An air cylinder of 27.0 mm bore needs a piston that travels 146.05 mm between two stops 154.05 mm apart, pushing with 790 N and pulling with 616 N. From the rear stop, a flat floor in a 26.6 mm pocket, the tube's shoulder begins at 2.35 mm and a 12.66 mm rod seats at 6 mm, held by a 1/4-28 flat-head screw with an 82° head 13.5 mm across. The front stop is the end of a boss 18.8 mm outside, with free room round it for 4.7 mm past the stop; an O-ring of 21.89 × 2.62 mm seals the bore, air enters round the edge of the rear pocket, and 5,000 pistons a year run greased indoors.

Travel and stops fix 8 mm between the two striking faces, which is short for a seal groove and a guiding land. I use the room round the boss: a 3.5 mm skirt, bored to 19.4 mm, passes over it and carries part of the groove.

The piston is turned from 6061-T6 and anodised, with groove and outside in one chucking. It measures 26.85 mm, 0.15 mm under the bore. The groove, 22.35 mm in diameter and 3.3 mm wide, squeezes the ring by 11 % and leaves a 4 mm land behind it.

At the rear only a 20 mm hub, 2.7 mm high, touches the floor. It keeps the rim 0.35 mm off the tube's shoulder and lets air reach the ring outside it at once. A 2 mm socket centres the rod. The countersink sets the screw's head 0.2 mm below the hub, so the head never strikes.

The part in CadQuery (millimetres):

```python
"""Piston."""

from math import radians, tan
import cadquery as cq

BORE = 27.0
EDGE = 0.3                                      # edge break
BOSS_D = 18.8                                   # the boss at the front; its end stops the piston
PISTON_D, PISTON_T = BORE - 0.15, 8
HUB_D, HUB_H = 20, 2.7                          # strikes the floor near its edge, and keeps the rim off the shoulder
SKIRT_BORE, SKIRT_L = BOSS_D + 0.6, 3.5         # passes over the boss, and leaves room for a wide rear land
PISTON_L = PISTON_T + SKIRT_L
GROOVE_D, GROOVE_W, FRONT_LAND = 22.35, 3.3, 1.5
GROOVE_Z = PISTON_L - FRONT_LAND - GROOVE_W / 2
SOCKET_DEPTH, PISTON_HOLE = 2, 6.6
GUIDE_D = 12.7                                  # 1/2 in: the socket for the rod
FLAT_HEAD = 13.5
FLAT_ANGLE = 82
FLAT_SUNK = 0.2                                 # keeps the head off the rear cap
SINK_D = FLAT_HEAD + 2 * FLAT_SUNK * tan(radians(FLAT_ANGLE / 2))

groove = (
    cq.Workplane("XY")
    .workplane(offset=GROOVE_Z)
    .circle(BORE / 2)
    .circle(GROOVE_D / 2)
    .extrude(GROOVE_W / 2, both=True)
)

piston = (
    cq.Workplane("XY")
    .workplane(offset=HUB_H)
    .circle(PISTON_D / 2)
    .extrude(PISTON_L - HUB_H)
    .edges("%CIRCLE")
    .chamfer(EDGE)
    .faces("<Z")
    .workplane()
    .circle(HUB_D / 2)
    .extrude(HUB_H)
    .cut(groove)
    .faces(">Z")
    .workplane()
    .cboreHole(GUIDE_D, SKIRT_BORE, SKIRT_L, SKIRT_L + SOCKET_DEPTH)
    .faces("<Z")
    .workplane()
    .cskHole(PISTON_HOLE, SINK_D, FLAT_ANGLE, PISTON_T)
)

result = piston
```
